Two equal side plates, 38.1 mm apart, fix each hoe unit to a toolbar. Design the plate; we need 160 a year.

Datum is the centre of the 76.2 mm square painted bar, x to the rear, z up. The unit is pushed on from behind. Pieces that cross both plates:
- link bosses, 34.9 mm diameter, at (95, 2) and (42, −113)
- travel stops, 15.9 mm, at (113, 52) and (67, −167)
- parking pin, 12 mm, at (100, −123)
- spring pin, 8 mm, at (55, −85)
- M12 bolt at (−63.5, −62), behind which a clamp strap hooks

A tapped block, 16 by 30 mm, sits between the plates at (−25, 57) for the strap's screw.

A blocked share puts up to 14 kN on the lower boss, with the links at the top of their travel, shared by the two plates.

All the interfaces lie in one plane, so the plate is a flat laser-cut profile of 6.35 mm S355.

A jaw open to the front lets the unit go on from behind. It is 77.6 mm high, 0.7 mm free above and below the bar for tube tolerance and paint, and its back bears on the bar's rear face. The lower lip runs 84 mm forward to hold the strap's bolt. The upper lip ends at 36 mm and rises to 96 mm as an ear for the tapped block.

Behind the bar the plate widens round the two bosses and runs down to the lower stop. About 12 mm of metal or more stays between each boss hole and the plate's edge.

Each plate takes 7 kN at the lower boss: 7,000 / (34.9 × 6.35) = 32 MPa. The boss holes are 0.25 mm large, so the bosses slip in for welding. The pin holes are drilled through the pair afterwards, to line up.

The model, in OpenSCAD:

```openscad
// Bracket plate, drawn flat about the bar's centre: x to the rear, y up (the brief's z), z through the thickness.

$fn = 96;

T6 = 6.35;
T16 = 15.88;
BAR = [76.2, 76.2, 4.76];
HOLE12 = 12.2;
PARKED = 22;
FLOAT = 32;
UPPER = [95, 2];
DROP = [-53, -115];
HOE_LINK_W = 50;
LOWER = UPPER + DROP;
PIVOT_BOSS = [34.925, 64];
STOP_PIN = [15.875, 92];
SPRING_PIN = 8;
PARK_D = 12;
SPRING_INSET = 0.24;
NOSE_SPACER = [12.7, 19.05];
NOSE_PIN = [-BAR[0] / 2 - T16 - NOSE_SPACER[1] / 2, -62];
SPARE_HOLES = [[79, 38], [-36, -76]];

// The point that lies length along a line at angle from origin, and across to its left.
function polar(origin, length, angle, across = 0) =
    [origin[0] + length * cos(angle) - across * sin(angle),
     origin[1] + length * sin(angle) + across * cos(angle)];

function heading(a, b) = atan2(b[1] - a[1], b[0] - a[0]);

// The points of an arc that rounds a corner (x, y, radius) between its neighbours.
function rounded(before, corner, after) =
    let (
        way = heading(before, corner),
        turn = (heading(corner, after) - way + 540) % 360 - 180,
        radius = corner[2],
        start = polar(corner, -radius * tan(abs(turn) / 2), way),
        steps = max(2, ceil($fn * abs(turn) / 360))
    )
    [for (i = [0 : steps])
        polar(start, 2 * radius * sin(abs(turn) * i / steps / 2), way + turn * i / steps / 2)];

// A polygon through corners (x, y), or (x, y, radius) where they are rounded.
module outline(corners) {
    n = len(corners);
    polygon([
        for (i = [0 : n - 1])
            each len(corners[i]) == 3
                ? rounded(corners[(i + n - 1) % n], corners[i], corners[(i + 1) % n])
                : [corners[i]]
    ]);
}

module holes(d, centres) {
    for (centre = centres)
        translate(centre)
            circle(d = d);
}

// Extrudes a profile to a plate about z = 0.
module plate(thickness) {
    linear_extrude(height = thickness, center = true)
        children();
}

STOP_OFF = (HOE_LINK_W + STOP_PIN[0]) / 2;
STOPS = [polar(LOWER, 50, -FLOAT, -STOP_OFF), polar(UPPER, 42, FLOAT, STOP_OFF)];  // under the lower link, over the upper
PARK = polar(LOWER, 50, PARKED, -(HOE_LINK_W + PARK_D) / 2);
SPRING_LOW = LOWER - DROP * SPRING_INSET;

jaw = BAR[1] / 2 + 0.7;  // room for the tube's tolerance and two coats
back = BAR[0] / 2;

plate(T6)
    difference() {
        outline([
            [-36, jaw], [back, jaw, 5], [back, -jaw, 5], [-84, -jaw, 8],
            [-84, -78, 18], [10, -138, 40], [56, -192, 16], [92, -180, 18],
            [120, -122, 14], [98, -70, 30], [126, 0, 30], [134, 76, 18],
            [70, 78, 40], [15, 60, 25], [-8, 96, 10], [-36, 96, 10]
        ]);
        holes(PIVOT_BOSS[0] + 0.25, [UPPER, LOWER]);
        holes(16.1, STOPS);
        holes(HOLE12, [NOSE_PIN]);
        holes(9, SPARE_HOLES);
        holes(PARK_D + 0.2, [PARK]);
        holes(SPRING_PIN, [SPRING_LOW]);
    }
```
